- Backs a 0.5 mm rubber wiper at each end of a carriage, and spreads the force that holds wiper and plastic end cap on. 12,000 a year; the same piece should serve both ends.
- Datum: sole of the rail (z = 0), its middle (y = 0).
- Rail walls at y = ±32 up to z = 35, floor at z = 12. The screw, 16 mm, has its axis at z = 31.
- The wiper's lips need 2.5 mm free beyond the plate at walls and screw. Its edges lie at y = ±32.15 up to z = 33, its bore is 15.7. From z = 35 up, wiper and cap end at y = ±31.
- Four M2.5 screws at y = ±24.5, z = 30.5 and y = ±18.5, z = 17 clamp plate and cap together with about 400 N each, on 7 mm bosses of the cap that pass through the wiper.
- Bumpers, 10 mm across, and a nipple, 7 across flats, sit on the cap behind, at y = ±17.5, z = 39.
- At one end two 5.5 mm screw heads come in at y = ±24, z = 22.5.
- The payload face lies at z = 46.

Four small screws must hold a large, thin sheet flat, so the plate is steel: 2 mm DC01, pierced and blanked in a die of two stations, then tumbled and blackened. Tumbling takes the burr off the edges over which the rubber folds.

The lips set the shape. Up to z = 33 the sides lie at y = ±29.65, and the bore is 20.7 mm, each 2.5 mm back from the rubber's edge. That also keeps steel more than 2 mm away from the screw and the ball grooves. From z = 35 up, clear of the rail's walls, the sides lie at y = ±31, flush with wiper and cap.

Two notches, 13 mm wide and open at the top, let bumpers and nipple sit on the cap itself, so the plate doesn't have to carry them. Two 6.5 mm holes clear the screw heads that come in at one end. They do no harm at the other, and the outline is symmetrical, so one die makes both plates. The top edge ends at z = 45.5, below the payload.

The model, in CadQuery:

```python
"""Wiper plate, lying flat: x runs across the rail from its middle, y up from its sole, z through the plate from the wiper outward."""

import cadquery as cq

SIDES = (1, -1)
CLEARANCE = {2: 2.4, 2.5: 3, 3: 3.4, 4: 4.5, 5: 5.5, 6: 7, 8: 9}
SCREW_D = 16
RAIL_H = 35
CHANNEL_W = 64
CHANNEL_R = 2
AXIS_Z = 31
STOP_SCREWS = [(s * 24, 22.5) for s in SIDES]
STOP_HEAD_WAY_D = 6.5
CARRIAGE_W = 62
CARRIAGE_BOTTOM = 13
CARRIAGE_TOP = 46
TOP_RELIEF = 0.5
CAP_TOP = CARRIAGE_TOP - TOP_RELIEF
PORT_Z = 39
PORTS = [(s * 17.5, PORT_Z) for s in SIDES]
CAP_SCREWS = [(s * y, z) for y, z in ((24.5, 30.5), (18.5, 17)) for s in SIDES]  # above and below the bend in each side of the end cap where the balls turn back
LIP_L = 2.5
WIPER_BITE = 0.15
WIPER_PLATE_T = 2
NOTCH_W = 13
WIPER_Y = CHANNEL_W / 2 + WIPER_BITE
WIPER_BORE = SCREW_D - 2 * WIPER_BITE


def mirrored(half):
    """A whole section from its +y half; corners are (y, z), from the bottom up."""
    return half + [(-y, z) for y, z in reversed(half)]


WIPER_PLATE_SECTION = mirrored([
    (WIPER_Y - LIP_L, CARRIAGE_BOTTOM),
    (WIPER_Y - LIP_L, RAIL_H - 2),
    (CARRIAGE_W / 2, RAIL_H),
    (CARRIAGE_W / 2, CAP_TOP),
])

# outline with rounded corners
plate = (
    cq.Workplane("XY")
    .polyline(WIPER_PLATE_SECTION).close()
    .extrude(WIPER_PLATE_T)
    .edges("|Z").edges("<Y").fillet(CHANNEL_R)
    .edges("|Z").edges(">Y").fillet(1)
)

# ways for the screw, the cap screws and the stop screw heads
holes = (
    cq.Workplane("XY")
    .moveTo(0, AXIS_Z).circle(WIPER_BORE / 2 + LIP_L)
    .pushPoints(CAP_SCREWS).circle(CLEARANCE[2.5] / 2)
    .pushPoints(STOP_SCREWS).circle(STOP_HEAD_WAY_D / 2)
    .extrude(WIPER_PLATE_T)
)

# notches round the ports, open at the top
notches = (
    cq.Workplane("XY")
    .pushPoints([(y, CAP_TOP) for y, z in PORTS])
    .slot2D(2 * (CAP_TOP - PORT_Z) + NOTCH_W, NOTCH_W, 90)
    .extrude(WIPER_PLATE_T)
)

result = plate.cut(holes).cut(notches)
```
